- Carries a robot's wrist and hand on the forearm's turning actuator.
- Datum: that actuator's output face; z runs toward the hand, y to the rear.
- Output: 12.97 spigot, four M3 on a 24 circle, and, on that circle at y = -12, a 3 mm dowel that must be fast in this part. A 3 mm cable comes out through its middle, past a rubber bush 13 across and 3.5 long that this part holds.
- Pitch actuator: 44 across, axis along y at z = 42. Its rear face lies at y = 29 and has a 22 spigot, four M3 on a 35 circle and, on that circle at z = 59.5, a 3 mm dowel.
- Wrist pivot: ball bearing 8 × 16 × 5 on an axis along y at z = 140, front face at y = 29.
- A front strut is held by two M4 screws from behind, at z = 74 and 88; x = 8 in the left arm, -8 in the right.
- The rear cover needs two M3 threads at x = ±11, z = 12.
- Load: 3 kg at z = 279; 14 N m of twist.
- Covers leave y up to 41.
- 60 a year, for both arms.

Actuator, pivot and strut all meet the bracket on one plane, y = 29, so an L shape follows: a 6 mm foot on the output and an 8 mm web behind the wrist. I mill it from solid 6061, which keeps both bores true to the foot, and anodise it black.

The web is 8 mm thick so that the 5 mm bearing sits against a 3 mm shoulder. It is widest, 44 mm, round the pitch actuator and narrows to 24 at the pivot. The weakest section is across the 22 mm bore: 3 × 9.81 × 0.237 = 7 N m on 22 × 8 mm gives 30 MPa. The 14 N m of twist asks more: the two 11 × 8 mm legs beside the bore take 7 N m each, and 7000 / (0.226 × 11 × 8²) = 44 MPa of shear, if the actuator's case lends them no stiffness. Together that is √(30² + 3 × 44²) = 82 MPa, under a third of the 276 MPa at which 6061-T6 yields.

The corner between foot and web is filled by 16 mm, up to 1 mm short of the actuator.

Both pairs of strut holes are drilled, so one bracket serves either arm. The foot's dowel hole is 2.98 mm, and its pin is pressed in before the bracket meets the actuator.

CAD program (FreeCAD, mm):

```python
"""Wrist bracket."""

import math
import FreeCAD as App
import Part
from FreeCAD import Vector

WRIST_DROP = 140  # output face to the wrist's pivot
CENTRE = [(0, 0)]
PITCH = {2: 0.4, 2.5: 0.45, 3: 0.5, 4: 0.7, 5: 0.8, 6: 1, 8: 1.25, 10: 1.5}
CLEAR = {2: 2.4, 2.5: 2.9, 3: 3.4, 4: 4.5, 5: 5.5, 6: 6.6, 8: 9}
GRIP = 0.02
EASE = 0.02  # play of a ring that slides in its seat, and of a dowel in the piece that comes off


def polar(radius, angle):
    return radius * math.cos(math.radians(angle)), radius * math.sin(math.radians(angle))


def circle_of(diameter, count, start=0):
    return [polar(diameter / 2, start + 360 * k / count) for k in range(count)]


def sided(points):
    """The points and their mirror images across x = 0."""
    return [(s * x, y) for x, y in points for s in (1, -1)]


def outline(*corners):
    """A face inside a belt that runs anticlockwise round (x, y, radius)."""
    corners = [(Vector(c[0], c[1], 0), c[2] if len(c) > 2 else 0) for c in corners]
    runs = []
    for (p, r), (q, s) in zip(corners, corners[1:] + corners[:1]):
        way, sine = (q - p) / (q - p).Length, (r - s) / (q - p).Length
        out = way * sine + Vector(way.y, -way.x, 0) * math.sqrt(1 - sine * sine)
        runs.append((p + out * r, q + out * s))
    edges = []
    for (a, b), (c, d), (centre, r) in zip(runs, runs[1:] + runs[:1], corners[1:] + corners[:1]):
        edges.append(Part.LineSegment(a, b).toShape())
        if (b - c).Length > 1e-6:
            out = (b - a) / (b - a).Length - (d - c) / (d - c).Length
            edges.append(Part.Arc(b, centre + out * (r / out.Length), c).toShape())
    return Part.Face(Part.Wire(edges))


def slab(face, place, thickness):
    """Extrudes a flat outline up from a place."""
    return face.extrude(Vector(0, 0, thickness)).transformed(place.toMatrix())


def block(x, y, z):
    return Part.makeBox(x[1] - x[0], y[1] - y[0], z[1] - z[0], Vector(x[0], y[0], z[0]))


def drilled(place, points, d, depth):
    """Cylinders that run down from a place's face."""
    return [Part.makeCylinder(d / 2, depth, Vector(x, y, -depth)).transformed(place.toMatrix()) for x, y in points]


def tapped(place, points, m, depth):
    """Blind threads, with the tap drill two pitches deeper."""
    return drilled(place, points, m, depth) + drilled(place, points, round(m - PITCH[m], 2), depth + 2 * PITCH[m])


def pilot(place, d, depth, lead=0.5):
    """An H7 bore with a lead-in at the place's face."""
    cone = Part.makeCone(d / 2, d / 2 + lead, lead, Vector(0, 0, -lead))
    return drilled(place, CENTRE, d, depth) + [cone.transformed(place.toMatrix())]


def on_y(y, way=-1):
    """A face square to y; points on it are (x, z) when it looks along -y and (x, -z) when along +y."""
    return App.Placement(Vector(0, y, 0), App.Rotation(Vector(1, 0, 0), -90 * way))


def on_z(z, way=1):
    """A level face; points on it are (x, y) when it looks up and (x, -y) when down."""
    return App.Placement(Vector(0, 0, z), App.Rotation(Vector(1, 0, 0), 0 if way > 0 else 180))


def flipped(points):
    return [(u, -v) for u, v in points]


RACE_688 = (16, 5)  # outer, width

SERVO_D = 44
# circle, screw, count, pilot, pin; one dowel on the bolt circle clocks it and shares its torque
SERVO_OUT, SERVO_REAR = (24, 3, 4, 13, 3), (35, 3, 4, 22, 3)


def bolt_circle(circle, count):
    """A flange's holes, with none on the y axis, where a link's leg and its cable run."""
    return circle_of(circle, count, 45 if count == 4 else 0)


def flange_holes(place, flange, depth, pin_angle, pin_fit=EASE):
    circle, screw, count, bore, pin = flange
    return (
        pilot(place, bore, depth)
        + drilled(place, bolt_circle(circle, count), CLEAR[screw], depth)
        + drilled(place, [polar(circle / 2, pin_angle)], pin + pin_fit, depth)
    )


WRIST_HALF = 29
CRANK_DROP = 42
WRIST_BRACKET = (SERVO_OUT, 6, 20, WRIST_HALF, 8, SERVO_REAR, CRANK_DROP)  # foot, foot_t, half, web, web_t, ring, stand
WRIST_COVER_AT = (11, 12)
POST_AT = (74, 88)
WRIST_HAUNCH = 16


def make_wrist_bracket():
    foot, foot_t, half, web, web_t, ring, stand = WRIST_BRACKET
    outer, width = RACE_688

    base = slab(outline((0, 0, half), (half, web + web_t), (-half, web + web_t)), on_z(0), foot_t)
    upright = slab(
        outline(
            (-half, 0),
            (half, 0),
            (half, foot_t),
            (0, stand, SERVO_D / 2),
            (0, WRIST_DROP, 12),
            (0, stand, SERVO_D / 2),
            (-half, foot_t),
        ),
        on_y(web + web_t),
        web_t,
    )
    haunch = block((-half, half), (web - WRIST_HAUNCH, web), (0, stand - SERVO_D / 2 - 1))
    part = base.fuse(upright).fuse(haunch).removeSplitter()

    ring_place = on_y(web) * App.Placement(Vector(0, stand, 0), App.Rotation())
    wrist_place = on_y(web) * App.Placement(Vector(0, WRIST_DROP, 0), App.Rotation())
    holes = flange_holes(on_z(0, -1), foot, foot_t, 90, pin_fit=-GRIP)
    holes += flange_holes(ring_place, ring, web_t, 90)
    holes += pilot(wrist_place, outer + EASE, width, 0.3)
    holes += drilled(wrist_place, CENTRE, outer - 2, web_t)
    holes += drilled(on_y(web), sided([(POST_X, z) for z in POST_AT]), CLEAR[4], web_t)
    holes += tapped(on_y(web + web_t, 1), flipped(sided([WRIST_COVER_AT])), 3, 7)
    for hole in holes:
        part = part.cut(hole)
    return part.removeSplitter()


POST_X = 8

result = make_wrist_bracket()
Part.show(result)
```
